Where a driven wheel axle leaves its bearing plate, something must keep the bearing in place and let the shaft out. The sealed bearing, 50 × 90 × 28 mm, sits in a 25 mm plate and stands 3 mm proud of its outer face, which is the datum; the axle's 50 mm seat ends 4 mm out and continues as a 45 mm shaft, the plate has four M8 threads on a 115 mm circle, and a 77 mm hub turns on the shaft from 16 mm out; its key starts 13 mm out and stands 3.5 mm above the shaft. The plate is not machined flat after welding, so the outer ring needs about 1 mm of axial float; the cable's pull can push the ring outward with 1.5 kN, in a dry workshop, and 90 are needed a year.

A round cover turned from S235 does this with one recess and one bore. The recess is 90.1 mm across and 4 mm deep: 3 mm for the ring that stands proud, and 1 mm of float, so an uneven plate cannot pinch the bearing. Because it fits over the ring, it also centres the cover.

A second step, 80 mm across and 2 mm deeper, keeps the cover off the turning inner ring and leaves 2 mm to the end of the 50 mm seat. The bearing has its own seals, so the 46 mm bore only needs to clear the shaft, by 0.5 mm all round.

The cover is 10 mm thick, which leaves 6 mm to the hub and 3 mm to the end of its key. The 1 mm of float takes some of that when the axle shifts away from this end, and the other 2 mm allow for an uneven plate. A 12 mm cover would leave only 1 mm to the key, which the float alone uses up, so the turning key could rub on it. At 10 mm there is still 6 mm of metal over the ring. The M8 screw heads stand outside the hub's diameter. At 140 mm across, there is metal outside the heads on their 115 mm circle. Four screws share 1.5 kN, under 0.4 kN each.

CAD program (CadQuery, mm):

```python
"""Open cover."""

import math
import cadquery as cq

CLEAR = {4: 4.5, 5: 5.5, 6: 6.6, 8: 9, 10: 11, 12: 13.5, 16: 17.5, 20: 22}


def circle_of(pcd, count=4, first=45, at=(0, 0)):
    return [(at[0] + pcd / 2 * math.cos(a), at[1] + pcd / 2 * math.sin(a)) for a in (math.radians(first + k * 360 / count) for k in range(count))]


BULKHEAD_T = 25
STUB_D = 45
WHEEL_BEARING = (50, 90, 28)  # 22210, sealed
COVER_D, COVER_T, COVER_SCREWS, AXLE_FLOAT = 140, 10, circle_of(115), 1  # the hub's key turns 3 beyond the cover, less the float


def half_section(corners, lead=0.5):
    """The section of a turned piece from (diameter, z) corners, anticlockwise; square outside corners get a lead-in."""
    points, outline = [cq.Vector(d / 2, z) for d, z in corners], []
    for before, here, after in zip(points[-1:] + points, points, points[1:] + points[:1]):
        a, b = here - before, after - here
        if lead and here.x > 0 and a.normalized().cross(b.normalized()).z > 0.99 and min(a.Length, b.Length) >= 2 * lead + 0.5:
            outline += [here - a.normalized() * lead, here + b.normalized() * lead]
        else:
            outline.append(here)
    return cq.Workplane("XZ").polyline([(v.x, v.y) for v in outline]).close()


bore = STUB_D + 1

recess, deep = WHEEL_BEARING[1] + 0.1, WHEEL_BEARING[2] - BULKHEAD_T + AXLE_FLOAT
result = (
    half_section([(bore, deep + 2), (80, deep + 2), (80, deep), (recess, deep), (recess, 0), (COVER_D, 0), (COVER_D, COVER_T), (bore, COVER_T)])
    .revolve(360, (0, 0, 0), (0, 1, 0))
    .faces(">Z")
    .workplane(origin=(0, 0, COVER_T))
    .pushPoints(COVER_SCREWS)
    .hole(CLEAR[8])
)
```
